Needed: the small gear on the motor shaft of a solar toy car, 100,000 a year. It drives a crown gear on the front axle. Distances run along the shaft from the axle's centre.

- Shaft: 1.5 mm steel, lightly knurled, ending at 6.5 mm. The motor's front boss begins at 15.7 mm.
- Crown gear: 36 teeth, module 0.55, 14.5° pressure angle, working between 9.3 and 10.75 mm. Its tooth tips are 1.8 mm from the shaft's axis and its roots 3.05 mm. It can float 0.25 mm closer.
- Reduction: at least 4.5 to 1.
- Torque: 0.32 N mm stalled. The gear must never slip or crack on the shaft.
- It passes through a 6.3 mm hole when the motor is fitted.
- No grease. It is pressed on at a bench, not by the child.

A reduction of 4.5 from 36 teeth allows 8 teeth at most, and I take 7. So few teeth would be badly undercut, so the profile is shifted by 0.65 of the module, which thickens them at the root. The tip is 5.4 mm across. It clears the crown's roots by 0.35 mm, or 0.1 with the float, and passes the 6.3 mm hole.

It is moulded in acetal, which needs no grease. At 5.3 mm long it covers the crown's teeth with room at both ends.

A tight bore over the full length would be hard to start straight and would stress the whole gear. Only the front 2 mm grips, at 1.46 mm on the 1.5 mm shaft. This land is held to ±0.02 mm, which leaves 0.02 to 0.06 mm of interference. The rest of the bore is 1.52 mm and guides the gear on square.

The tight end of the tolerance sets that size. A land of 1.42 ± 0.035 mm would grip harder, but its interference could reach 0.115 mm. That stretches a 1.385 mm bore by 8%, close to acetal's yield, and a gear held so for good can split. At 1.46 ± 0.02 mm the stretch is 4% at most. The least interference, 0.02 mm, still holds about 6 N mm against the motor's 0.32, with the acetal relaxed to 1000 MPa and a friction of 0.15.

The part in CadQuery (millimetres):

```python
"""Pinion. z = 0 is its front face, flush with the shaft's end 6.5 mm from the axle's centre; z runs toward the motor."""

from math import acos, cos, degrees, hypot, pi, radians, sin, tan
import cadquery as cq

MODULE = 0.55
PINION_TEETH = 7
PRESSURE_ANGLE = 14.5
PINION_SHIFT, BACKLASH = 0.65, 0.03
PINION_TIP_D = 5.4
PINION_ROOT_D = 2.9
PINION_ROOT_R = 0.15
PINION_L = 5.3
SHAFT_D = 1.5
PINION_BORE, PINION_LAND = SHAFT_D - 0.04, 2  # a short land at the front is pressed on the shaft's knurl; bore held to ±0.02, or the acetal can split
PINION_GUIDE, PINION_LEAD_IN = SHAFT_D + 0.02, 0.2  # the rest of the bore slips on and sets the pinion square


def polar(radius, angle):
    return radius * cos(radians(angle)), radius * sin(radians(angle))


def flank_angle(radius):
    """Half the angle of a pinion tooth at that radius."""
    pitch_r, alpha = MODULE * PINION_TEETH / 2, radians(PRESSURE_ANGLE)
    roll = acos(min(pitch_r * cos(alpha) / radius, 1))
    thickness = MODULE * (pi / 2 + 2 * PINION_SHIFT * tan(alpha)) - BACKLASH
    return degrees(thickness / (2 * pitch_r) + tan(alpha) - alpha - tan(roll) + roll)


base, tip = MODULE * PINION_TEETH / 2 * cos(radians(PRESSURE_ANGLE)), PINION_TIP_D / 2
middle, root = (base + tip) / 2, PINION_ROOT_D / 2
pitch_angle = 360 / PINION_TEETH

section = cq.Workplane("XY").moveTo(*polar(root, -flank_angle(base)))
for i in range(PINION_TEETH):
    a = i * pitch_angle
    section = (
        section.lineTo(*polar(base, a - flank_angle(base)))
        .threePointArc(polar(middle, a - flank_angle(middle)), polar(tip, a - flank_angle(tip)))
        .threePointArc(polar(tip, a), polar(tip, a + flank_angle(tip)))
        .threePointArc(polar(middle, a + flank_angle(middle)), polar(base, a + flank_angle(base)))
        .lineTo(*polar(root, a + flank_angle(base)))
        .threePointArc(polar(root, a + pitch_angle / 2), polar(root, a + pitch_angle - flank_angle(base)))
    )

pinion = (
    section.close()
    .extrude(PINION_L)
    .edges("|Z")
    .filter(lambda e: hypot(e.Center().x, e.Center().y) < root + 0.01)
    .fillet(PINION_ROOT_R)
)

land, guide = PINION_BORE / 2, PINION_GUIDE / 2
bore = (
    cq.Workplane("XZ")
    .polyline([
        (0, 0), (land, 0), (land, PINION_LAND), (guide, PINION_LAND + PINION_LEAD_IN),
        (guide, PINION_L - PINION_LEAD_IN), (guide + PINION_LEAD_IN, PINION_L), (0, PINION_L)])
    .close()
    .revolve(360, (0, 0, 0), (0, 1, 0))
)

result = pinion.cut(bore)
```
